- One of two identical upright walls that join floor and top of a mobile robot's base; 100 a year.
- Datum: y from the base's middle, z from the ground.
- Below: a 20 mm floor plate, top at z 44, with a notch 168 mm long centred on y 0.
- Above: a top plate, underside at z 231, with M6 holes at y −258, −62 and 235.
- Each end: a cover, its inner face at y ±333.3, with M3 holes at z 56 and 210.
- Castor brackets 10 mm thick at y ±240, underside at z 100. Each brings up to 750 N, from a wheel that swivels out to 105 mm from the wall.
- A wheel arm's pivot, M12, at y 130, z 80.
- A 30 x 8 mm cross bar at y 112, underside at z 48.6.
- No cable crosses the wall: those on each side of it rise through the top plate on that side.

The wall is flat 10 mm S235, laser-cut, because the pieces welded to it can be located by tabs and slots first. A central tab reaches 15 mm into the floor's notch. Bracket and cross bar each get a slot with 0.15 mm of play per side, but above the bracket that is too little: rolled 10 mm plate can be up to 0.9 mm over size, 0.6 mm too thick for a slot 10.3 mm high. So the upper edge of both bracket slots lies at z 111, which makes them 11.15 mm high. Each bracket must be clamped level on its slot's lower edge while it is welded: loose in the slot, it would tip outward. The cross bar needs no such room if it is bright drawn flat, which is never over size.

The castor decides the strength: 750 N × 105 mm = 79 N m. If a strip only as wide as the bracket's 40 mm slot took it all, the stress would be 79,000 / (40 × 10² / 6) = 118 MPa, against 235 MPa yield.

Ten millimetres also leaves 2 mm on each side of the M6 threads in the top edge. The M3 threads for the covers sit in the end edges. Two rounded windows, 50 x 55 mm, leave way for cables added later; none runs through them now. They must stay all the same: they are the wall's only openings for air between the computer, which stands between the two walls, and the vents in the base's sides. Every hole through the face suits either side of the base, so one shape serves as both walls.

CAD program (FreeCAD, mm):

```python
"""Chassis wall, drawn lying flat: x is the brief's y, y is its z, and z runs through the thickness."""

import FreeCAD as App
import Part
from FreeCAD import Vector

X, Y, Z = Vector(1, 0, 0), Vector(0, 1, 0), Vector(0, 0, 1)
PITCH = {2: 0.4, 2.5: 0.45, 3: 0.5, 4: 0.7, 5: 0.8, 6: 1, 8: 1.25, 10: 1.5, 12: 1.75}
CLEAR = {2: 2.4, 2.2: 2.6, 2.5: 2.9, 2.9: 3.4, 3: 3.4, 4: 4.5, 4.2: 4.8, 5: 5.5, 6: 6.6, 8: 9, 10: 11, 12: 13.5}
SLOT_PLAY = 0.15
SHELF_ROOM = 1  # above a castor bracket in its slot: rolled 10 mm plate can be up to 0.9 over size
BASE_L = 670
SKIN = 1.5
TOP_Z = 243
WELL_Y, SHELF_TAB = 84, 40
FLOOR_Z = 44
FLOOR_T = 20
TOP_T = 12
WALL_T = 10
PANEL_SCREW_Z = (56, 210)
WHEEL_D = 160
PIVOT_Y = 130
FOOT_BAR, FOOT_BAR_Y, FOOT_BAR_Z = (30, 8), 112, FLOOR_Z + 4.6  # the cross bar: width and height, y of its middle, z of its underside
CASTOR_AT = (205, 240)
CASTOR_H = 100


def tapped(at, along, m, length):
    """A blind tapped hole: the thread, the core below it and the drill's tip."""
    core = (m - PITCH[m]) / 2
    depth = length + 2 * PITCH[m]
    thread = Part.makeCylinder(m / 2, length, at, along)
    drilled = Part.makeCylinder(core, depth - length, at + along * length, along)
    tip = Part.makeCone(core, 0, 0.6 * core, at + along * depth, along)
    return thread.multiFuse([drilled, tip])


def oblong(x0, x1, y0, y1, r=0):
    """A block through the wall's thickness, with its upright edges rounded to r."""
    block = Part.makeBox(x1 - x0, y1 - y0, WALL_T, Vector(x0, y0, 0))
    if r:
        block = block.makeFillet(r, [e for e in block.Edges if abs(e.CenterOfMass.z - WALL_T / 2) < 1e-4])
    return block


def both_sides(half):
    """An outline from its half at +x."""
    return [*half, *((-x, y) for x, y in half[::-1])]


WALL_END = BASE_L / 2 - SKIN - 0.2
TOP_SCREW_Y = (-258, -62, 235)

top, mid = TOP_Z - TOP_T, WALL_T / 2
tab = WELL_Y - SLOT_PLAY
tab_end = FLOOR_Z - FLOOR_T + 5

outline = both_sides([(tab, tab_end), (tab, FLOOR_Z), (WALL_END, FLOOR_Z), (WALL_END, top)])
points = [Vector(x, y, 0) for x, y in outline]
wall = Part.Face(Part.makePolygon(points + points[:1])).extrude(Z * WALL_T)
wall = wall.makeFillet(2, [e for e in wall.Edges
                           if abs(e.CenterOfMass.y - tab_end) < 1e-4 and abs(e.CenterOfMass.z - mid) < 1e-4])

holes = [tapped(Vector(x, top, mid), -Y, 6, 16) for x in TOP_SCREW_Y]
holes.append(Part.makeCylinder(CLEAR[12] / 2, WALL_T + 2, Vector(PIVOT_Y, WHEEL_D / 2, -1)))
holes += [tapped(Vector(end * WALL_END, y, mid), X * -end, 3, 8) for end in (-1, 1) for y in PANEL_SCREW_Z]

windows = [oblong(x, x + 50, 150, 205, 12) for x in (-305, 255)]

slots = [oblong(y - wide / 2 - SLOT_PLAY, y + wide / 2 + SLOT_PLAY, z - SLOT_PLAY, z + high + room)
         for y, z, wide, high, room in ((FOOT_BAR_Y, FOOT_BAR_Z, *FOOT_BAR, SLOT_PLAY),
                                        *((end * CASTOR_AT[1], CASTOR_H, SHELF_TAB, WALL_T, SHELF_ROOM) for end in (-1, 1)))]

for cutter in windows + slots + holes:
    wall = wall.cut(cutter)

result = wall.removeSplitter()
Part.show(result)
```
